This piece ends the thigh of a walking leg and holds the knee shaft. Take the knee axis as datum, with the thigh above it. The thigh is a 6061 tube, 45 mm square with a 2.5 mm wall, and its cut end stands 60 mm above the axis. The shin's end is 45 mm wide with a 22.5 mm round nose and turns on the axis. With the knee fully bent, to 76°, a corner behind it rises to 24.3 mm above the axis. The shaft has a 16 mm register on each side; its flange and its end cap bear 36 mm either side of the middle, each with four M4 screws on a 26 mm circle, at 45°. At peak the joint carries 1,760 N along the thigh and a sideways moment of 12.6 N m. We need two a year.

The shin turns between two cheeks, so I mill a fork from 6061-T6 flat bar, which welds to the tube. The slot is 48 mm wide, 1.5 mm clear on each side, and its floor is 27 mm above the axis, 2.7 mm over the rising corner. That leaves 12 mm cheeks out to the flange faces.

A cheek takes half of 1,760 N plus 12.6 N m over 60 mm, about 1,090 N. Across the shaft's seat it has (45 - 16) x 12 = 348 mm², so 3 MPa.

Above the cheeks the piece narrows to a 45 mm square neck, with 4 mm blends at the shoulders. A 39.6 mm spigot, 12 mm long, locates it in the tube, and a 1.5 mm bevel round the neck's rim makes room for the weld. A 32 mm blind bore lightens neck and spigot and stops 4 mm short of the slot. The 16 mm seats are reamed in line after welding.

The model, in build123d:

```python
"""Knee fork. Its shoulders blend into the neck, whose rim is bevelled for the weld. Z is the knee axis, and +Y points up the thigh."""

import math
from build123d import *

LEAD_IN = 0.3
TUBE = 45
TUBE_WALL = 2.5
HALF = TUBE / 2
SPIGOT, SPIGOT_L, SPIGOT_R, SPIGOT_BORE = TUBE - 2 * TUBE_WALL - 0.4, 12, 3, 32
FORK_NECK = 60
FORK_SHOULDER = 44
FORK_THROAT = 27
FORK_BLEND, FORK_SEAM = 4, 1.5
CHEEK_IN, CHEEK_T = 24, 12
CHEEK_OUT = CHEEK_IN + CHEEK_T
PLATE_T = 4
REGISTER_D = 16
FLANGE_PCD = 26
LOW = (Align.CENTER, Align.CENTER, Align.MIN)


def spun(points):
    """A half section (r, z), ready to revolve about Z."""
    with BuildSketch(Plane.XZ) as section:
        Polygon(*points, align=None)
    return section.sketch


def round_about(pcd, count, start=0, centre=(0, 0)):
    turns = [math.radians(start + 360 * k / count) for k in range(count)]
    return [(centre[0] + pcd / 2 * math.cos(a), centre[1] + pcd / 2 * math.sin(a)) for a in turns]


FLANGE_HOLES = round_about(FLANGE_PCD, 4, 45)


def turned(points):
    with BuildPart() as part:
        revolve(spun(points), Axis.Z)
    return part.part


def reamed(d, z0, z1):
    """A reamed hole with a lead-in at each mouth."""
    r = d / 2
    return turned([(0, z0), (r + LEAD_IN, z0), (r, z0 + LEAD_IN), (r, z1 - LEAD_IN), (r + LEAD_IN, z1), (0, z1)])


def nose(reach):
    """A link's round end about the axis, with straight flanks out to y = reach."""
    with BuildSketch() as outline:
        with BuildLine():
            ThreePointArc((-HALF, 0), (0, -math.copysign(HALF, reach)), (HALF, 0))
            Polyline((HALF, 0), (HALF, reach), (-HALF, reach), (-HALF, 0))
        make_face()
    return outline.sketch


def spigot_section():
    with BuildSketch() as section:
        RectangleRounded(SPIGOT, SPIGOT, SPIGOT_R)
        Circle(SPIGOT_BORE / 2, mode=Mode.SUBTRACT)
    return section.sketch


def fork(reach, throat):
    """Two cheeks about the axis, bridged from throat to reach, with the joint's register and flange threads."""
    with BuildPart() as part:
        extrude(nose(reach), CHEEK_OUT, both=True)
        extrude(nose(throat), CHEEK_IN, both=True, mode=Mode.SUBTRACT)
        add(reamed(REGISTER_D, -CHEEK_OUT, CHEEK_OUT), mode=Mode.SUBTRACT)
        with Locations(*FLANGE_HOLES):
            Hole(4 / 2)
    return part.part


with BuildPart() as part:
    add(fork(FORK_SHOULDER, FORK_THROAT))
    with Locations((0, (FORK_SHOULDER + FORK_NECK) / 2)):
        Box(TUBE, FORK_NECK - FORK_SHOULDER, TUBE)
    fillet(part.edges().filter_by(Axis.X).group_by(Axis.Y)[-2].filter_by_position(Axis.Z, -HALF, HALF), FORK_BLEND)
    chamfer(part.edges().group_by(Axis.Y)[-1], FORK_SEAM)
    extrude(Plane.XZ.offset(-FORK_NECK) * spigot_section(), -SPIGOT_L)
    with Locations(Plane.XZ.offset(-FORK_NECK)):
        Cylinder(SPIGOT_BORE / 2, FORK_NECK - FORK_THROAT - PLATE_T, align=LOW, mode=Mode.SUBTRACT)

result = part.part
```
